A square servo motor is cooled by air blown along its fins. Four sides close the air in; this is the plain side, two per motor, 800 a year. Measure across from the shaft axis and along from the panel's front end.

The shroud is 264 mm long and 222 mm square outside, with corners cut 25 mm. Neighbouring sides meet on the 45° planes. The frame's fins end 98 mm from the axis. It has two grooves, 9 wide and 4 deep, 53.5 mm each side of the middle, with M4 threads in their floors at 40 and 123 mm.

At the rear, a plate is held by M5 screws that reach 13 mm in, at 88 mm each side of the middle and 100 mm from the axis. A lifting lug hangs on M6 slot nuts, 10.2 wide and 6 high, 76 mm from the middle. It pulls across the panel with about 500 N. Expect oil mist and warm air.

Everything this side needs runs along its length, so one extruded section in 6063 provides it and only holes and threads are left to machine.

The wall is 3.5 mm, which leaves 9.5 mm of air over the fins. Two ribs, 8.6 mm wide, reach down to the floors of the frame's grooves. They set the panel's height and take the lug's side pull: a rib touches after 0.2 mm, before the M4 screws touch their 4.5 mm holes at 0.25 mm. The screw heads lie 4.2 mm deep, just below the surface.

The lug's nuts slide in T-slots 10.6 wide and 7 deep, under 2.5 mm lips. The slots run the full length, so the lug can be set over the motor's balance point. Screw ports for the rear plate are extruded at 4.2 mm and tapped M5, 16 mm deep, at the rear only. The mitred edges leave a 0.2 mm seam to each neighbour. Shallow grooves line the outer face.

The corner between each screw port's boss, the T-slot's side and the outer wall is filled solid. Left open, it would shut in a void 2 mm wide and 3.4 mm high, 84 to 86 mm from the middle, and a die core that small would break off.

CAD program (CadQuery, mm):

```python
"""Panel."""

import math

import cadquery as cq

PITCH = {3: 0.5, 4: 0.7, 5: 0.8, 6: 1, 8: 1.25, 10: 1.5, 12: 1.75, 16: 2}
CLEAR = {3: 3.4, 4: 4.5, 5: 5.5, 6: 6.6, 8: 9, 10: 11, 12: 13.5, 16: 17.5}
HEAD_SEAT = {4: 7.5, 5: 10, 6: 11, 8: 14, 10: 17.5}
FRAME_HALF = 98
RAIL_AT, RAIL_GROOVE, RAIL_DEEP = 53.5, 9, 4
SHROUD, SHROUD_CUT, SHROUD_WALL, SHROUD_X, SHROUD_L, SEAM = 222, 25, 3.5, 98, 264, 0.3
PANEL_SCREW_X, PANEL_SEAT = (138, 221), 4.2
PANEL_GROOVES = ((0, 3, 1.2), (26, 7.5, 0.8), (RAIL_AT, 1.2, 0.6))  # place, width, depth
T_SLOT_AT, T_MOUTH, T_LIP, T_WIDE, T_DEEP = 76, 6.2, 2.5, 10.6, 7
PORT_AT, PORT_THREAD = (88, 100), 16


def octagon(size, cut):
    return cq.Workplane("XY").rect(size, size).extrude(SHROUD_L).edges("|Z").chamfer(cut)


def tap_drill(d):
    return round(d - PITCH[d] + 0.01, 1)


def bars(u, width, low, high):
    """Full-length bars at -u and +u, from y = low to y = high."""
    points = [(x, (low + high) / 2) for x in sorted({-u, u})]
    return cq.Workplane("XY").pushPoints(points).rect(width, high - low).extrude(SHROUD_L)


def panel_body():
    """One side of the shroud, outer face toward +Y."""
    out, (port_u, port_v) = SHROUD / 2, PORT_AT
    rib_foot, slot_back = FRAME_HALF - RAIL_DEEP, out - T_LIP - T_DEEP - T_LIP
    port_boss = (
        cq.Workplane("XY")
        .pushPoints([(-port_u, port_v + 0.5), (port_u, port_v + 0.5)])
        .polygon(4, 11 * math.sqrt(2))
        .extrude(SHROUD_L)
    )
    wedge = (
        cq.Workplane("XY")
        .polyline([(0, SEAM / 2), (SHROUD, SHROUD + SEAM / 2), (-SHROUD, SHROUD + SEAM / 2)])
        .close()
        .extrude(SHROUD_L)
    )
    body = (
        octagon(SHROUD, SHROUD_CUT)
        .cut(octagon(SHROUD - 2 * SHROUD_WALL, SHROUD_CUT - 2))
        .union(bars(RAIL_AT, RAIL_GROOVE - 0.4, rib_foot, out - 1))  # the rib that sits in the frame's groove
        .union(bars(RAIL_AT, RAIL_GROOVE + 2, out - 2 - PANEL_SEAT, out - 1))
        .union(bars(T_SLOT_AT, T_WIDE + 2 * T_LIP, slot_back, out - 1))
        .union(port_boss)
        # fills the corner between port, T-slot and wall, which is too small for a die core
        .union(bars(port_u - 3.5, 3, port_v + 3, port_v + 8))
        .intersect(wedge)
    )
    for u, width, depth in PANEL_GROOVES:
        body = body.cut(bars(u, width, out - depth, out + depth))
    return (
        body
        .cut(bars(T_SLOT_AT, T_MOUTH, out - T_LIP - 0.5, out + T_LIP + 0.5))
        .cut(bars(T_SLOT_AT, T_WIDE, out - T_LIP - T_DEEP, out - T_LIP))
    )


PANEL_SCREWS = [(x - SHROUD_X, side * RAIL_AT) for x in PANEL_SCREW_X for side in (-1, 1)]  # z, x
PANEL_PORTS = [(side * PORT_AT[0], PORT_AT[1]) for side in (-1, 1)]

result = (
    panel_body()
    .copyWorkplane(cq.Workplane("XY", origin=(0, 0, SHROUD_L)))
    .pushPoints(PANEL_PORTS)
    .cboreHole(tap_drill(5), 5, PORT_THREAD)
    .copyWorkplane(cq.Workplane("ZX", origin=(0, SHROUD / 2, 0)))
    .pushPoints(PANEL_SCREWS)
    .cboreHole(CLEAR[4], HEAD_SEAT[4], PANEL_SEAT)
)
```
